Joins a robot's lifting arm to its camera head. Origin: middle of the wrist axis; x along it, y rearward, z up.

The arm's fork is 33 mm wide. A 15 mm shaft with a 5 × 5 key carries a worm wheel 24.8 wide, radius 24.6, flat in front at y = −13.8; a 5 mm pin crosses it at z = 14. The worm's hood, 24.4 wide, swings behind the wheel and up to z = 46. Its gearbox stays under z = 47.

The head's foot lies on z = 62, centred at y = 18, with M6 studs on a 64 mm square and 5 mm dowels 36 before and behind. A central plug has ears 36 × 11 × 3.8, with M3 screws 26 apart. Its 9.5 mm boot leaves 22° forward of −x and turns down at radius 28.

Peak torque 48 N m; indoors; 50 yearly.

The wheel has to sit inside the bracket, so the lower part is a tongue with a slot. The tongue is 32 mm wide, 0.5 mm clear of the fork on each side. The slot is 25 mm wide and open to the rear for the worm's hood. It stops at y = −14, which leaves two 3.5 mm cheeks tied by a 13 mm front web.

If the pin alone took the 48 N m, it would press with 48 / 0.014 = 3.4 kN on 2 × 3.5 × 5 mm, or 98 MPa. 6061-T6 bears that, and the keyway shares the load.

On top is a flange 90 mm square and 14 thick. Its underside at z = 48 clears the gearbox, and the studs get 14 mm of thread. The boot lies in a channel 12 wide and 10 deep, which goes right through near the edge where the boot turns down. The part is milled in one piece, broached, tumbled and painted.

The part in CadQuery (millimetres):

```python
"""Wrist bracket."""

from math import cos, radians, sin
import cadquery as cq

LEAD_IN = 0.5
PRESS = -0.02
PIN_HOLE = {5: 5.1, 6: 6.1}  # H12, for ISO 8752 spring pins
KEYS = {15: (5, 5, 3), 25: (8, 7, 4)}
WRIST_R = 27
LOOP_W = 50
TONGUE_W, TONGUE_SLOT, TONGUE_SLOT_Y, TONGUE_SLOT_Z, WRIST_D, WRIST_PIN = 32, 25, -14, 49.5, 15, (0, 14)
PAN_Y = 18
FLANGE_W = 90
FLANGE_Z = 48
HEAD_FOOT_Z = 62
FLANGE_PITCH = 64
CHANNEL_ANGLE = 22
CHANNEL_W = 12
CHANNEL_DEPTH = 10
BOOT_R = 28
BOOT_RUN = LOOP_W / cos(radians(CHANNEL_ANGLE)) - BOOT_R
PLUG_EARS, PLUG_EAR_T, PLUG_HOLES = 36, 4, [(0, 13), (0, -13)]
HEAD_DOWELS = [(0, 36), (0, -36)]
HEAD_DOWEL_SEAT = 8

CHANNEL = radians(180 + CHANNEL_ANGLE)

side = cq.Workplane("YZ", origin=(TONGUE_W / 2, 0, 0))
head = cq.Workplane("XY", origin=(0, PAN_Y, HEAD_FOOT_Z))
top = cq.Workplane(cq.Plane(origin=(0, PAN_Y, HEAD_FOOT_Z), xDir=(cos(CHANNEL), sin(CHANNEL), 0), normal=(0, 0, 1)))


def pocket(x, width, length, depth):
    """The tool of a pocket with rounded corners, centred at x along the channel."""
    return top.center(x, 0).rect(width, length).extrude(-depth).edges("|Z").fillet(4.5)


tongue = (
    cq.Workplane("YZ")
    .moveTo(-WRIST_R, FLANGE_Z + 1)
    .lineTo(-WRIST_R, 0)
    .threePointArc((0, -WRIST_R), (WRIST_R, 0))
    .lineTo(WRIST_R, FLANGE_Z - 6.5)
    .tangentArcPoint((6.5, 6.5))
    .lineTo(WRIST_R + 10, FLANGE_Z)
    .lineTo(WRIST_R + 10, FLANGE_Z + 1)
    .close()
    .extrude(TONGUE_W / 2, both=True)
)
flange = cq.Workplane("XY", origin=(0, PAN_Y, FLANGE_Z)).rect(FLANGE_W, FLANGE_W).extrude(HEAD_FOOT_Z - FLANGE_Z)

tongue_slot = (
    cq.Workplane("XZ", origin=(0, PAN_Y + FLANGE_W / 2, TONGUE_SLOT_Z - 50))
    .rect(TONGUE_SLOT, 100)
    .extrude(PAN_Y + FLANGE_W / 2 - TONGUE_SLOT_Y)
    .edges("|Y")
    .fillet(8.5)
)

key_w, key_h, key_sunk = KEYS[WRIST_D]
key_reach = WRIST_D / 2 + key_h - key_sunk + 0.3
keyway = cq.Workplane("XY").box(TONGUE_W, key_reach, key_w).translate((0, -key_reach / 2, 0))

result = (
    tongue.union(flange)
    .cut(tongue_slot)
    .copyWorkplane(side)
    .pushPoints([(0, 0)])
    .cskHole(WRIST_D, WRIST_D + 2 * LEAD_IN, 90, depth=TONGUE_W)
    .cut(keyway)
    .copyWorkplane(side)
    .pushPoints([WRIST_PIN])
    .hole(PIN_HOLE[5], TONGUE_W)
    .copyWorkplane(head)
    .rarray(FLANGE_PITCH, FLANGE_PITCH, 2, 2)
    .hole(6, HEAD_FOOT_Z - FLANGE_Z)
    .copyWorkplane(head)
    .pushPoints(HEAD_DOWELS)
    .hole(5 + PRESS, HEAD_DOWEL_SEAT)
    .cut(pocket(BOOT_RUN / 2, BOOT_RUN + 24, CHANNEL_W, CHANNEL_DEPTH))  # way of the harness
    .cut(pocket(BOOT_RUN + BOOT_R / 2, BOOT_R + 8, CHANNEL_W, HEAD_FOOT_Z - FLANGE_Z))
    .cut(pocket(0, CHANNEL_W, PLUG_EARS + 1, PLUG_EAR_T))
    .copyWorkplane(top)
    .pushPoints(PLUG_HOLES)
    .hole(3, PLUG_EAR_T + 6.5)
)
```
